Design the knob by which a gloved hand turns the screw of a drum-grounding clamp, at 2 N m, about 20 times a day. It stays on the steel screw for good: from the knob's underside as datum, a hexagon 8.5 mm across flats rises 17 mm into it, with a groove of 6.5 mm diameter between 10.5 and 13.5 mm, and a 7.94 mm shank leaves downward on the same axis. Solvent splashes and knocks against steel drums are normal, and 5,000 knobs are needed a year.

Solvent splashes rule out plastics that craze, such as ABS; phenolic stands them. It is transfer moulded round the screw, so it drives the hexagon and the filled groove holds it on, with no pin or glue.

Three wings reach a 48 mm circle, where 2 N m takes 83 N in total at the tips. Phenolic is brittle, so the wings are thick, tapering from about 12 mm at the hub to 6 mm at the tip, and their top edges are rounded. At least 4.3 mm of plastic surrounds the hexagon's corners, and 5.4 mm covers its end under the dished top.

The mould parts under the wings, 10.5 mm above the underside. The hub tapers one way and the wings the other, at 1.5°, so nothing is undercut.

CAD program (OpenSCAD, mm):

```openscad
/* Knob. */

$fn = 96;

IN = 25.4;
HUB_D = 18.5;
HUB_H = 8;
BAND_D = 19.5;
BAND_H = 2.5;
KNOB_H = IN;
KNOB_R = 24;
CORE_D = 19;
KNOB_DRAFT = 1.5;
WINGS = 3;
WING_ROOT = 15;
WING_TIP = 6;
STAR_FILLET = 1.2;
TOP_FILLET = 0.6;
DISH_D = 12;
DISH_H = 3;
HEX_AF = 8.5;
// a turned groove anchors the hexagon in the knob
HEX_L = 17;
GROOVE_D = 6.5;
GROOVE_W = 3;
GROOVE_Z = 10.5;

STEPS = 16;  // segments in each arc of the star and its top edge
eps = 0.01;

function dir(a) = [cos(a), sin(a)];
function turn(p, a) = [p.x * cos(a) - p.y * sin(a), p.x * sin(a) + p.y * cos(a)];
function arc(c, r, a0, a1, first = 0, last = STEPS) =
    [for (i = [first:last]) c + r * dir(a0 + (a1 - a0) * i / STEPS)];

// The rounded star, counterclockwise, drawn in by inset all round.
function star(inset = 0) =
    let (
        r = STAR_FILLET,
        flank = 90 - atan((WING_ROOT - WING_TIP) / 2 / KNOB_R),  // direction the wing's side faces
        reach = WING_ROOT / 2 * sin(flank),                      // distance of that side from the axis
        tip_x = KNOB_R - r,
        tip_y = (reach - r - tip_x * cos(flank)) / sin(flank),
        root_r = CORE_D / 2 + r,
        root_a = flank - acos((reach + r) / root_r),
        root = root_r * dir(root_a),
        wing = concat(
            arc([root.x, -root.y], -r - inset, -root_a, -flank),
            arc([tip_x, -tip_y], r - inset, -flank, 0),
            arc([tip_x, tip_y], r - inset, 0, flank),
            arc(root, -r - inset, flank, root_a),
            arc([0, 0], CORE_D / 2 - inset, root_a, 360 / WINGS - root_a, 1, STEPS - 1)
        )
    )
    [for (k = [0:WINGS - 1]) for (p = wing) turn(p, k * 360 / WINGS)];

// The star drawn up from the parting with draft, its top edge rounded.
module drafted_star(height, angle, edge) {
    zc = height - edge;
    inset_c = zc * tan(angle) + edge / cos(angle);
    // [inset, z] up the side and over the rounded edge
    levels = concat(
        [[0, 0]],
        [for (i = [0:STEPS])
            let (a = angle + (90 - angle) * i / STEPS)
            [inset_c - edge * cos(a), i == STEPS ? height : zc + edge * sin(a)]]
    );
    n = len(star());
    m = len(levels);
    polyhedron(
        points = [for (l = levels) for (p = star(l[0])) [p.x, p.y, l[1]]],
        faces = concat(
            [[for (i = [0:n - 1]) i]],
            [[for (i = [n - 1:-1:0]) (m - 1) * n + i]],
            [for (k = [0:m - 2]) for (i = [0:n - 1])
                let (j = (i + 1) % n)
                [k * n + i, (k + 1) * n + i, (k + 1) * n + j, k * n + j]]
        ),
        convexity = 6
    );
}

// The screw's hexagon, its face on z = 0.
module clamp_screw_head() {
    difference() {
        translate([0, 0, -eps])
            cylinder(r = HEX_AF / 2 / cos(30), h = HEX_L + eps, $fn = 6);
        translate([0, 0, GROOVE_Z])
            linear_extrude(GROOVE_W)
                difference() {
                    circle(HEX_AF);
                    circle(d = GROOVE_D);
                }
    }
}

// The mould parts under the wings.
module knob_moulding() {
    parting = HUB_H + BAND_H;
    difference() {
        union() {
            translate([0, 0, parting])
                drafted_star(KNOB_H - parting, KNOB_DRAFT, TOP_FILLET);
            for (s = [[0, HUB_D, HUB_H], [HUB_H, BAND_D, BAND_H]])
                translate([0, 0, s[0]])
                    cylinder(r1 = s[1] / 2, r2 = s[1] / 2 + s[2] * tan(KNOB_DRAFT), h = s[2]);
        }
        translate([0, 0, KNOB_H - DISH_H])
            cylinder(r1 = DISH_D / 2 - 1, r2 = DISH_D / 2 + eps / DISH_H, h = DISH_H + eps);
    }
}

difference() {
    knob_moulding();
    clamp_screw_head();
}
```
